Two swivel castors at the back of a transport robot must share their load on uneven floors, so this part joins them and rocks 3° each way about a horizontal 8 mm pin that runs fore and aft. From the pin's axis, the castors' 60 mm square top plates lie 17 mm below and 70 mm to each side, with M6 holes on a 46 × 46 mm pattern; the pin's supports leave 80.4 mm between them, flanged bushes of 10 mm outside diameter go on the pin, the mount's underside is 12 mm above the axis within 16 mm of the middle, and rubber buffers of 20 mm diameter hang 67 mm to each side, ending 9 mm below the axis. The pair carries up to 320 N when a loaded robot is set down on it, and 100 are needed a year.

Pin above, castors below: a channel with its web at the bottom joins them directly. I fold it from 4 mm S235, 76 mm wide and 206 mm long. The bushes' rims and some shims fill the rest of the 80.4 mm.

The web lies on the castor plates, and its upper face is 13 mm below the axis, 4 mm under the buffers. At 3° it rises 77 × 0.052 = 4 mm at a buffer's outer edge and stops there. The buffers fit between the flanges and between the castors' bolts.

The flanges hold the bushes in reamed 10 mm holes. They rise to 9 mm above the axis in the middle, which leaves 4 mm of steel over each hole and 3 mm to the mount, and fall to 5 mm at the ends. With 160 N on each castor, the drilled section sees 160 × 70 / 730 = 15 MPa.

The model, in build123d:

```python
"""Castor beam. A channel along y that pivots about the x axis."""

import math
from build123d import *

SIDES = (1, -1)
CLEAR = {3: 3.4, 4: 4.5, 5: 5.5, 6: 6.6}  # clearance holes, ISO 273 medium
RADIUS = 286
THICK = 4
BEND_R = {2: 2, 3: 4, 4: 4, 6: 10}


def grid(centre, dx, dy):
    return [(centre[0] + i * dx / 2, centre[1] + j * dy / 2) for i in (SIDES if dx else (0,)) for j in (SIDES if dy else (0,))]


def both(points):
    """The points, and the same turned half round the beam's middle."""
    return [(s * x, s * y) for s in SIDES for x, y in points]


def folded(thickness, *points):
    """The section of a folded sheet along a centre line with square corners."""
    line = [Vector(p) for p in points]
    lefts = [(b - a).normalized().rotate(Axis.Z, 90) * (thickness / 2) for a, b in zip(line, line[1:])]
    shifts = [lefts[0], *(a + b for a, b in zip(lefts, lefts[1:])), lefts[-1]]
    with BuildSketch() as section:
        with BuildLine():
            Polyline(*(p + s for p, s in zip(line, shifts)), *(p - s for p, s in zip(line[::-1], shifts[::-1])), close=True)
        make_face()
        for corner, shift, a, b in zip(line[1:], shifts[1:], lefts, lefts[1:]):
            inward = shift * math.copysign(1, a.cross(b).Z)
            fillet(section.vertices().sort_by_distance(corner + inward)[0], BEND_R[thickness])
            fillet(section.vertices().sort_by_distance(corner - inward)[0], BEND_R[thickness] + thickness)
    return section.sketch


def channel(thickness, width, height):
    """A U that stands on y = 0, by its outer sizes; it hangs if height is negative."""
    x, y = (width - thickness) / 2, math.copysign(thickness / 2, height)
    return folded(thickness, (-x, height), (-x, y), (x, y), (x, height))


def pattern(*groups):
    """A sketch of holes, from (diameter, points) pairs."""
    with BuildSketch() as holes:
        for d, points in groups:
            with Locations(points):
                Circle(d / 2)
    return holes.sketch


CASTOR_H = 95
CASTOR_HOLES = 46
ROCKER_X = 70
PIVOT_Z, CHANNEL_W, CHANNEL_TOP = 112, 76, 9  # the flanges stand CHANNEL_TOP over the pivot
BUSH_D = 10
CLEVIS_L = 32

low, end = CASTOR_H - PIVOT_Z, ROCKER_X + CASTOR_HOLES / 2 + 10
with BuildPart() as beam:
    with BuildSketch(Plane.XZ):
        with Locations((0, low)):
            add(channel(THICK, CHANNEL_W, 40))
    extrude(amount=RADIUS, both=True)
    with BuildSketch(Plane.YZ):
        Polygon((-end, low), (end, low), (end, 5), (CLEVIS_L / 2, CHANNEL_TOP), (-CLEVIS_L / 2, CHANNEL_TOP), (-end, 5), align=None)
        Circle(BUSH_D / 2, mode=Mode.SUBTRACT)
    extrude(amount=CHANNEL_W, both=True, mode=Mode.INTERSECT)
    with BuildSketch(Plane.XY.offset(low)):
        add(pattern((CLEAR[6], both(grid((0, ROCKER_X), CASTOR_HOLES, CASTOR_HOLES)))))
    extrude(amount=THICK, mode=Mode.SUBTRACT)

result = beam.part
```
